Design the cross shaft that makes both ends of a small crane's bridge roll together; two are used in each machine, 3,000 a year. Measured from the middle of the bridge, each end has a bronze bush of 6 mm bore between 139 and 143 mm, then a plastic gear position 6 mm wide from 143.5 mm, and a plastic wheel 15 mm wide from 149.5 mm, both bored 5 mm and not allowed to slip. Each wheel carries up to 9 N at 155 mm from the middle and rolls at a radius of 12 mm, and the shaft passes at most 70 N mm from one end to the other, indoors and without lubrication.

The shaft must carry little but twist hardly at all. On 8 mm bar, 70 N mm over 278 mm gives 70 × 278 / (80,000 × 402) = 0.0006 rad. The thinner journals and seats between the gear and the far wheel add 70 / 80,000 × (9.4 / 119 + 14.5 / 65) = 0.0003 rad, which makes 0.01 mm at the wheels. So plain 8 mm free-cutting bar stays as bought in the middle, and only the ends are turned.

- **Journals:** 5.9 mm in the 6 mm bushes. Plating and the pressed bush take up part of that 0.1 mm.
- **Shoulders:** the 8 mm part stops 0.2 mm short of each bush. The two shoulders hold the shaft endways, without clips.
- **Seats:** the last 21 mm at each end are knurled to 5.08 mm and grip the 5 mm bores of wheel and gear. Bending there is 9 N × 11.5 mm = 104 N mm, or 8 MPa.

Both ends are alike, so one shaft serves with or without a gear. Chrome plating protects the dry journals.

The part in FreeCAD (millimetres):

```python
"""Bridge shaft."""

import FreeCAD as App
import Part
from FreeCAD import Vector

LEAD_IN = 0.4
PLATE = 2
RAIL_X = 155
WHEEL_W = 15
WHEEL_GROOVE = 5.5
SHAFT_D = 8
JOURNAL_D = 5.9
SEAT_D = 5.08
END_X = 140
GEAR_X, WHEEL_X = END_X + PLATE + 1.5, RAIL_X - WHEEL_GROOVE
SHAFT_STEPS = [(SEAT_D, -WHEEL_X - WHEEL_W), (JOURNAL_D, -GEAR_X), (SHAFT_D, -END_X + 1.2), (JOURNAL_D, END_X - 1.2), (SEAT_D, GEAR_X), (0, WHEEL_X + WHEEL_W)]


def turned(points):
    """The solid of a half section (radius, z) about z."""
    outline = [Vector(r, 0, z) for r, z in points]
    face = Part.Face(Part.makePolygon(outline + outline[:1]))
    return face.revolve(Vector(0, 0, 0), Vector(0, 0, 1), 360)


def shaft_profile(steps, lead=LEAD_IN):
    """Radius and z along a stepped shaft; each step gives the diameter from its z on."""
    points = [(steps[0][0] / 2 - lead, steps[0][1])]
    for (d, a), (_, b) in zip(steps, steps[1:]):
        points += [(d / 2, a + lead * (a == steps[0][1])), (d / 2, b - lead * (b == steps[-1][1]))]
    return points + [(steps[-2][0] / 2 - lead, steps[-1][1])]


steps = SHAFT_STEPS

result = turned([(0, steps[0][1]), *shaft_profile(steps), (0, steps[-1][1])])
Part.show(result)
```
